Background: a chain hoist hangs from a cross beam above a travelling frame. Two uprights, one at each end, hold that beam.

Requirements:
- Each upright stands on the flat top of a frame tube 60 mm wide. This top is the datum.
- The beam it carries is 50 mm wide and 50 mm high.
- The hoist reaches 205 mm below the beam's underside and must clear the datum level.
- A fixed rail crosses 320 mm above the datum, and the beam must pass under it.
- Worst load: 2.5 kN straight down on one upright, when the hoist's clutch slips.
- Twenty are needed each year, for indoor use.

Height is the real question here. The hoist needs more than 205 mm under the beam, while the rail leaves 320 − 50 = 270 mm. I choose 220 mm, which gives 15 mm under the hoist and 50 mm between beam and rail.

The post is a square-cut length of 50 × 50 × 2.5 tube in S235. It matches the beam's width, so the side walls line up, and it leaves 5 mm on each side of the 60 mm frame tube for a fillet weld. Its section is about 459 mm², so 2.5 kN presses it with just over 5 MPa. The rest of the strength is reserve for side loads when the frame is stopped.

A saw cut at each end is all the shaping it needs. It is welded in and powder coated with the frame.

The model, in CadQuery:

```python
"""Portal post."""

import cadquery as cq

PORTAL_W, PORTAL_WALL, PORTAL_H = 50, 2.5, 220


def tube(w, h, wall, length):
    """A hollow section along z, w along x."""
    outer = cq.Workplane("XY").rect(w, h).extrude(length).edges("|Z").fillet(2 * wall)
    inner = (
        cq.Workplane("XY")
        .rect(w - 2 * wall, h - 2 * wall)
        .extrude(length)
        .edges("|Z")
        .fillet(wall)
    )
    return outer.cut(inner)


def make_portal_post():
    return tube(PORTAL_W, PORTAL_W, PORTAL_WALL, PORTAL_H)


result = make_portal_post()
```
